At the end of each drone arm we need a housing that carries the motor above and its speed controller inside: four a craft, 200 a year. The datum is the point where the motor's axis crosses the arm's.

- Arm: 35 mm carbon tube, ending 52 mm short of the datum. Wires come through it. The mount has to stay at the angle set on it in a jig.
- Motor: 81 mm across, seated 11 mm above the datum, with four M4 screws on a 35 mm circle. Its leads come down 29.4 mm to one side.
- Controller: a 61 mm round board with a tab reaching 33.5 mm. It is carried by a removable 80 mm cover, whose inner face lies 9.5 mm below the datum and which has four M3 screws on a 71 mm circle. A plug, 21 × 10 × 5 mm, lies above the board.

The rotor pulls up with 50 N and twists with 2.5 N m at most. It flies in rain.

The motor needs a stiff, flat seat, the tube a close bore, and both have to be true to each other. I mill the mount from a block of 6061-T6 in three set-ups and anodise it.

The housing is 80 mm across, with a 76 mm pocket from below. That leaves a 2 mm wall and a 2.5 mm roof under the motor. Four bosses in the pocket take the cover's screws. The rim stands back 0.7 mm between them, so the screws clamp metal and a sponge gasket gets a set squeeze.

The sleeve holds the tube over 44 mm at the sides and 36 mm above and below. It is slit on both sides, and two ears with M3 screws draw it shut while epoxy sets; a rivet underneath then fixes the angle. The sleeve's top stands higher than the motor's seat, so I cut it back to 46 mm from the motor's axis, 5.5 mm clear of the bell.

An 11 mm bore leads the wires from tube to pocket, so none runs outside.

CAD program (build123d, mm):

```python
"""Motor mount."""

import math
from build123d import *

DOWN = (Align.CENTER, Align.CENTER, Align.MAX)
CUT = Mode.SUBTRACT
MOTOR_R = 566  # centre to each motor
SHOULDER = [(80, 54, 38), (120, 44, 33), (160, 34, 28), (200, 26, 23.5), (250, 21, 20.5), (305, 19.5, 19.5)]
SHOULDER_END = SHOULDER[-1][0]
PLUG_BACK = 38
RIVET_HOLE = 3.1
ARM_L = 171
MOUNT_D, MOUNT_TOP, MOUNT_BOTTOM, MOUNT_ROUND = 80, 11, -9.5, 4
POCKET_D, POCKET_TOP, POCKET_R = 76, 8.5, 3.5
SLEEVE_D, SLEEVE_BORE, SLEEVE_ROOT, SLEEVE_END = 39, 35.15, -41, -96
BORE_FLOOR = SHOULDER_END + PLUG_BACK + ARM_L - MOTOR_R
BORE_RELIEF = (25, -47)
MOUNT_RIVET = -72  # under the sleeve; it sets the motor's cant on the tube
BELL_ROOM, BELL_SLOPE = 46, 6
NECK_R, UNDER_SLOPE = 6.5, (-40, -10)  # the underside rises at 45 degrees to this x, z
SCALLOP_X, SCALLOP_R = -88, 20
EAR_L, EAR_Y, EAR_H, EAR_R = 14, 27.5, 12, 2.2
CLAMP_SCREW = (-88, 23.5)  # 0.4 N m, while the epoxy in the sleeve sets
SLIT, SLIT_END, SLIT_SAW, SLIT_Y = 1.5, -75, 40, 15
WIRE_WAY_D, PHASE_HOLE = 11, (0, -29.4, 11)
MOTOR_PCD = 35
COVER_PCD = 71
COVER_BOSS = 8
COVER_THREAD, COVER_DRILL = 7, 10
GASKET_GAP = 0.7
COVER_LAND = 5.4
CORNERS = (45, 135, 225, 315)


def polar(radius, degrees):
    return radius * math.cos(math.radians(degrees)), radius * math.sin(math.radians(degrees))


def both(points):
    """Each point and its mirror image across the centre plane."""
    return [(p[0], side * p[1], *p[2:]) for p in points for side in (-1, 1)]


FLIP = Rot(180, 0, 0)
FORWARD = Rot(0, 90, 0)


def post(x, y, z0, z1, d):
    return Solid.make_cylinder(d / 2, abs(z1 - z0), Plane((x, y, min(z0, z1))))


def rod(place, d, start, end):
    """A cylinder on the z axis of a place."""
    return post(0, 0, start, end, d).moved(place)


def turned(*outline):
    """A ring or pin about z, through (diameter, z)."""
    with BuildPart() as part:
        with BuildSketch(Plane.XZ):
            Polygon(*((d / 2, z) for d, z in outline), align=None)
        revolve(axis=Axis.Z)
    return part.part


def drilled(d, deep):
    """A hole from z = 0 down, with the drill's point."""
    return turned((0, 0.01), (d, 0.01), (d, -deep), (0, -deep - 0.3 * d))


def mount_plan():
    """The housing and its neck, from above."""
    with BuildSketch() as plan:
        Circle(MOUNT_D / 2)
        with Locations((SLEEVE_END, 0)):
            Rectangle(-SLEEVE_END, SLEEVE_D, align=(Align.MIN, Align.CENTER))
        fillet([v for v in plan.vertices() if SLEEVE_END < v.X < 0 and abs(v.Y) > 1], NECK_R)
    return plan.sketch


def sleeve_section():
    """The sleeve with its two ears, across the arm."""
    with BuildSketch() as ring:
        Circle(SLEEVE_D / 2)
        Rectangle(2 * EAR_Y, EAR_H)
        fillet([v for v in ring.vertices() if abs(v.X) < SLEEVE_D / 2 and abs(v.Y) > 1], EAR_R)
    return ring.sketch


def mount_pocket():
    with BuildSketch() as pocket:
        Circle(POCKET_D / 2)
        with PolarLocations(COVER_PCD / 2, 4, CORNERS[0]):
            Circle(COVER_BOSS / 2, mode=CUT)
        fillet([v for v in pocket.vertices() if min(abs(v.X), abs(v.Y)) > 10 and math.hypot(v.X, v.Y) < POCKET_D / 2 + 0.01], POCKET_R)
    return pocket.sketch


shoulder_z = MOUNT_TOP - MOUNT_ROUND
with BuildPart() as neck:
    with BuildSketch(Plane.XY.offset(MOUNT_BOTTOM)):
        add(mount_plan())
    extrude(amount=shoulder_z - MOUNT_BOTTOM)
    split(bisect_by=Plane.YZ.offset(SLEEVE_ROOT), keep=Keep.TOP)
with BuildPart() as mount:
    with BuildSketch(Plane.YZ.offset(SLEEVE_END)):
        add(sleeve_section())
    extrude(amount=EAR_L)
    add(rod(FORWARD, SLEEVE_D, SLEEVE_END, SLEEVE_ROOT))
    top = SLEEVE_D / 2
    add(turned((0, shoulder_z), (2 * BELL_ROOM, shoulder_z), (2 * BELL_ROOM, top - BELL_SLOPE), (2 * (BELL_ROOM + BELL_SLOPE + 1), top + 1), (0, top + 1)), mode=CUT)
    with BuildSketch(Plane.XZ):  # the underside slopes up to the cover
        with Locations(UNDER_SLOPE):
            Polygon((0, 0), (-top, -top), (0, -top), align=None)
    extrude(amount=top, both=True, mode=CUT)
    add(neck.part)
    with BuildPart():
        with Locations((0, 0, MOUNT_TOP)):
            crown = Cylinder(MOUNT_D / 2, MOUNT_ROUND + 1, align=DOWN)
        fillet(crown.edges().group_by(Axis.Z)[-1], MOUNT_ROUND)
    add([rod(FORWARD, d, SLEEVE_END, end) for d, end in ((SLEEVE_BORE, BORE_FLOOR), BORE_RELIEF, (WIRE_WAY_D, 0))], mode=CUT)
    add(post(MOUNT_RIVET, 0, -SLEEVE_D, 0, RIVET_HOLE), mode=CUT)
    add(Solid.make_cone(SLEEVE_BORE / 2 + 0.5, SLEEVE_BORE / 2 - 0.5, 1, Plane.YZ.offset(SLEEVE_END)), mode=CUT)
    with BuildSketch(Plane.XY.offset(MOUNT_BOTTOM)):
        add(mount_pocket())
    extrude(amount=POCKET_TOP - MOUNT_BOTTOM, mode=CUT)
    with BuildSketch(Plane.XY.offset(MOUNT_BOTTOM)):  # room for the gasket
        Rectangle(-2 * SLEEVE_ROOT, -2 * SLEEVE_ROOT)
        with PolarLocations(COVER_PCD / 2, 4, CORNERS[0]):
            Circle(COVER_LAND / 2, mode=CUT)
    extrude(amount=GASKET_GAP, mode=CUT)
    with BuildSketch():  # the sleeve is cut back between its ears
        with Locations((SCALLOP_X - SCALLOP_R, 0)):
            Circle(SCALLOP_R)
    extrude(amount=top + 1, both=True, mode=CUT)
    with BuildSketch():  # a saw slits it on both sides
        with Locations(*both([(SLIT_END - 25, SLIT_Y + SLIT_SAW / 2)])):
            SlotCenterToCenter(50, SLIT_SAW)
    extrude(amount=SLIT / 2, both=True, mode=CUT)
    for x, y in both([CLAMP_SCREW]):
        add([post(x, y, 0, EAR_H, 3.4), post(x, y, -EAR_H, 0, 3)], mode=CUT)
    with Locations((0, 0, MOUNT_TOP)):
        with PolarLocations(MOTOR_PCD / 2, 4, CORNERS[0]):
            Hole(2.25, 3)
        with Locations(PHASE_HOLE[:2]):
            Hole(PHASE_HOLE[2] / 2, 3)
    for angle in CORNERS:
        add([post(*polar(COVER_PCD / 2, angle), MOUNT_BOTTOM, MOUNT_BOTTOM + COVER_THREAD, 3), drilled(2.5, COVER_DRILL).moved(Pos(*polar(COVER_PCD / 2, angle), MOUNT_BOTTOM) * FLIP)], mode=CUT)

result = mount.part
```
